A pair of these hangs a sweeper's front castor under its front deck. They stand upright with inner faces 98 mm apart. Positions are y from the nose, z from the ground.

Between them, at the bottom, is welded the castor's seat: y = 352 to 468, z = 155 to 160. Nothing may hang lower, as the wheel swivels beneath. The deck's underside is at z = 292, from y = 7 to 520. A chamber wall stands at y = 520. A cross member meets each outer face at y = 397, from z = 160 up to the deck.

The castor carries 750 N, and twice that in shocks. Against a lip it is pushed back with up to 690 N, 15 mm above the ground. Ahead of y = 385 the deck has no side walls, and it carries about 25 kg there. Wet, dirty surroundings. 400 a year.

The push against a lip is the hard case. Each plate takes 345 N, which bends it in its own plane 175 mm higher up, at z = 190. There it is 116 mm long, and in 5 mm sheet that gives 60,400 / 11,200 = 5.4 MPa. Sideways pushes go into the cross member, which holds the plate almost down to the seat.

I use the rest of the plate to stiffen the deck. It runs forward as a rib to y = 140, 22 mm deep at its tip and 102 mm deep where it reaches the seat, because nothing else supports the deck there. Rearward it runs to the chamber wall, 72 mm high, for a second weld.

The lower edge is level with the seat's underside. S235 is laser-cut flat, with no bends, and powder coated with the frame. The same blank serves left and right.

The model, in build123d:

```python
"""Castor cheek."""

import math
from build123d import *

UP = (0, 0, 1)
LEFT = (1, 0, 0)
REAR = (0, 1, 0)
SHEET = 3
PLATE = 5
FRONT_DECK_Z = 295
TUNNEL_Y = 520
CASTOR_Y = 410
CASTOR_H = 155
CASTOR_SEAT = (98, 116)


def outline(points):
    """A flat face; a third number rounds that corner."""
    corners = [Vector(*p[:2]) for p in points]
    turning = sum(a.cross(b).Z for a, b in zip(corners, corners[1:] + corners[:1]))
    face = Face(Wire.make_polygon(corners if turning > 0 else corners[::-1]))
    for corner, p in zip(corners, points):
        if p[2:] and p[2]:
            face = face.fillet_2d(p[2], [face.vertices().sort_by_distance(corner)[0]])
    return face


def prism(axis, face, start, end, mode=Mode.ADD):
    """Extrudes a face, drawn in the two other coordinates, from start to end along x, y or z."""
    plane, way = {"x": (Plane.YZ.offset(start), LEFT), "y": (Plane.XZ.offset(-start), REAR), "z": (Plane.XY.offset(start), UP)}[axis]
    extrude(plane * face, amount=abs(end - start), dir=Vector(way) * math.copysign(1, end - start), mode=mode)


top, front, rear = FRONT_DECK_Z - SHEET, CASTOR_Y - CASTOR_SEAT[1] / 2, CASTOR_Y + CASTOR_SEAT[1] / 2
with BuildPart() as cheek:
    prism("x", outline([(front, CASTOR_H), (rear, CASTOR_H), (rear, 190, 6), (TUNNEL_Y, 220), (TUNNEL_Y, top), (140, top), (140, top - 22, 5), (front, 190, 6)]), 0, PLATE)

result = cheek.part
```
